Four feet keep a 290 g hovering craft off the paving, so that air can get under it before lift-off.

Requirements, with heights from the ground:

- Each foot is fixed to an upright rail, 2 mm thick, whose flat underside is 20 mm up.
- Along the rail, 8 mm of that flat is free, next to a plate that the foot may butt against.
- A deck sheet lies 29 mm up and must not be touched.
- Standing load is 0.71 N a foot. A tilted landing can put the whole 2.8 N on one.
- The foot must not tip sideways on the thin rail.
- It should block little air and add almost no mass.

Four are needed a year.

Foam suits a part with so little load and a landing to soften. Each foot is a flat laser-cut piece, 5 mm thick, which fits the free length of rail with room for glue.

The rail is only 2 mm thick, so a foot glued to its underside alone would tip. Instead a slot 2.2 mm wide straddles it: the slot's floor is 20 mm up and its cheeks rise 7 mm beside the rail. They end 27 mm up, 2 mm below the deck.

The outline tapers from 16 mm at the top, where the cheeks need width, to 8 mm at the sole. Standing, the rail presses on 2 x 5 = 10 mm² with 0.07 MPa; a landing on one foot makes that 0.28 MPa. How the foam takes repeated hard landings is still to be tested.

The model, in CadQuery:

```python
"""Foot, drawn flat: y is the height from the ground. Straddles the rail and butts against the plate next to it."""

import cadquery as cq

DECK = 30  # top of the deck sheet and the rail, from the ground
SNUG = 0.2  # play of the slot over the rail
RAIL_W = 2
ROOT_H = 10
FOOT_T, FOOT_TOP, FOOT_SOLE, FOOT_H = 5, 16, 8, 27


def mirrored(half):
    """An outline from its +x half."""
    return half + [(-x, y) for x, y in half[::-1]]


foot = (
    cq.Workplane("XY")
    .polyline(mirrored([(FOOT_SOLE / 2, 0), (FOOT_TOP / 2, FOOT_H)]))
    .close()
    .extrude(FOOT_T)
    .moveTo(0, DECK - ROOT_H / 2)
    .rect(RAIL_W + SNUG, ROOT_H)
    .cutBlind(FOOT_T)
)

result = foot
```
